Under each end of a small off-road vehicle, a sloping skid plate slides over rocks and kerbs. It needs a replaceable wear strip along its left edge.

- The skid's outer face has two flat slopes, 75.2 mm and 43.6 mm long, meeting at a 15° bend with a 10 mm outside radius.
- Two M5 x 16 button-head screws, put in from outside, hold skid and strip together. They lie 26 mm in from the skid's left edge: one 14 mm below the top of the upper slope, one 22 mm below the bend line.
- The strip may not pass the skid's left edge, and must leave the middle of the 204 mm wide skid free for a tow slot that reaches 40 mm from its centre.
- In the worst case it bears half the loaded vehicle, about 640 N, while scraping.
- 200 a year, used in mud and wet.

Because the skid plate backs the strip along its whole length, the strip only has to wear, not to span. A 2 mm strip of 5052-H32 would be enough for that, but it is too thin to sink the screws. Their heads would stand 2.75 mm proud of it: they would catch on rocks and scrape before the strip does, and once their sockets were worn away the strip couldn't be unscrewed. So the strip is 6 mm thick, with each hole counterbored 11 mm wide and 4 mm deep. The screws clamp the 2 mm of strip that is left under their heads, and the heads lie 1.25 mm under the face; the strip must be replaced before it has worn that far. It is cut by laser with its holes, counterbored and bent once.

The inside of the bend has a 10 mm radius, the same as the skid's outside, so both slopes lie flat on the skid and grit has little room to work in between.

The strip is 34 mm wide and flush with the skid's left edge. Its inner edge lies 68 mm from the skid's centre, 28 mm clear of the tow slot. The screw holes are 5.5 mm and keep just over 5 mm of metal to that inner edge; the counterbores leave 2.5 mm.

The part in CadQuery (millimetres):

```python
"""Left skid rail, drawn where it sits at the vehicle's front: x runs left from the skid's centre, y rearward from the vehicle's middle, z up from the ground."""

import cadquery as cq

SKID = [(-443, 278), (-415.5, 208), (-389.5, 173)]  # y, z of the plate's outer face
SKID_HALF = 102
SKID_T = 4
RAIL_W = 34
RAIL_T = 6
RAIL_RECESS = (11, 4)  # width and depth of the counterbores, which sink the screws' 2.75 mm heads
RIB_X = 76
SKID_SCREW_AT = 14
SKID_LOW_AT = 22
CLEAR = {2.5: 2.9, 3: 3.4, 4: 4.5, 5: 5.5, 6: 6.6, 8: 8.4, 10: 10.2}
X = cq.Vector(1, 0, 0)
Z = cq.Vector(0, 0, 1)


def on_skid(slope, x, down, rise):
    """A place above the skid plate's upper (0) or lower (1) slope: y up the slope, z outward."""
    top, foot = (cq.Vector(0, *p) for p in SKID[slope:slope + 2])
    fall = (foot - top).normalized()
    out = fall.cross(X)
    return cq.Workplane(cq.Plane(top + fall * down + X * x + out * rise, X, out))


def shifted(points, by):
    """The line through points, moved to its left."""
    spots = [cq.Vector(*p) for p in points]
    lefts = [Z.cross(b - a).normalized() for a, b in zip(spots, spots[1:])]
    return [
        (p + (a + b) * (by / (1 + a.dot(b)))).toTuple()[:2]
        for p, a, b in zip(spots, lefts[:1] + lefts, lefts + lefts[-1:])
    ]


outer = shifted(SKID, -RAIL_T)
middle = SKID_HALF - RAIL_W / 2
bend = 6 + SKID_T

rail = (
    cq.Workplane("YZ", origin=(SKID_HALF, 0, 0))
    .polyline(SKID + outer[::-1])
    .close()
    .extrude(-RAIL_W)
    .edges(cq.selectors.NearestToPointSelector((middle, *SKID[1])))
    .fillet(bend)
    .edges(cq.selectors.NearestToPointSelector((middle, *outer[1])))
    .fillet(bend + RAIL_T)
)

for slope, down in [(0, SKID_SCREW_AT), (1, SKID_LOW_AT)]:
    rail = (
        rail.copyWorkplane(on_skid(slope, RIB_X, down, RAIL_T))
        .pushPoints([(0, 0)])
        .cboreHole(CLEAR[5], *RAIL_RECESS)
    )

result = rail
```
